Every truck must carry its rated data for life, on the outside of a painted steel side panel. This job is the blank plate; the text is marked on it later, truck by truck.

- Text: eight lines, 3 mm letters at 4.5 mm pitch, the longest line 70 mm.
- Surface: flat, powder-coated sheet steel 2 mm thick. It must not be drilled, as only 4 mm is free behind it.
- Free area on the panel: 120 × 100 mm.
- It may stand out by 3 mm at most. People and cleaning cloths brush past it.
- Indoors, 5 to 40 °C, wiped with mild cleaners.
- Quantity: 300 a year.

Eight lines at 4.5 mm take 36 mm, and the longest is 70 mm. A plate of 80 × 45 leaves about 5 mm of margin all round.

With no drilling allowed, it is bonded over its whole back and has no holes. Aluminium 5052, 2 mm thick, stays flat under the adhesive and, with a 0.2 mm glue line, stands 2.2 mm proud. Left bare, it resists mild cleaners and can be engraved.

The corners have a 3 mm radius, so cloths and sleeves don't catch and start to lift the plate. The laser cuts it from sheet with no tool, many to a sheet. It leaves sharp edges all round, and 2.2 mm proud of the panel these would scratch a hand or catch a cloth. So the cut plates are tumbled until the edges of both faces are broken by about 0.3 mm, before they are marked and bonded.

The part in build123d (millimetres):

```python
"""Rating plate."""

from build123d import *

SHEET = 2  # the plate's thickness
RATING_PLATE = (80, 45)
EDGE_BREAK = 0.3  # by tumbling, as hands and cloths brush past
ADD = Mode.ADD


def span(middle, size):
    return middle - size / 2, middle + size / 2


def patch(xs, ys, r=0, mode=ADD):
    """Sketches a rectangle between limits."""
    with Locations((sum(xs) / 2, sum(ys) / 2)):
        size = abs(xs[1] - xs[0]), abs(ys[1] - ys[0])
        RectangleRounded(*size, r, mode=mode) if r else Rectangle(*size, mode=mode)


def block(xs, ys, zs, r=0, mode=ADD):
    """A box between limits, its upright edges rounded by r."""
    with BuildSketch(Plane.XY.offset(min(zs))) as foot:
        patch(xs, ys, r)
    extrude(foot.sketch, abs(zs[1] - zs[0]), mode=mode)


size = RATING_PLATE

with BuildPart() as plate:
    block(span(0, size[0]), span(0, size[1]), (0, SHEET), 3)
    chamfer(plate.faces().filter_by(Plane.XY).edges(), EDGE_BREAK)

result = plate.part
```
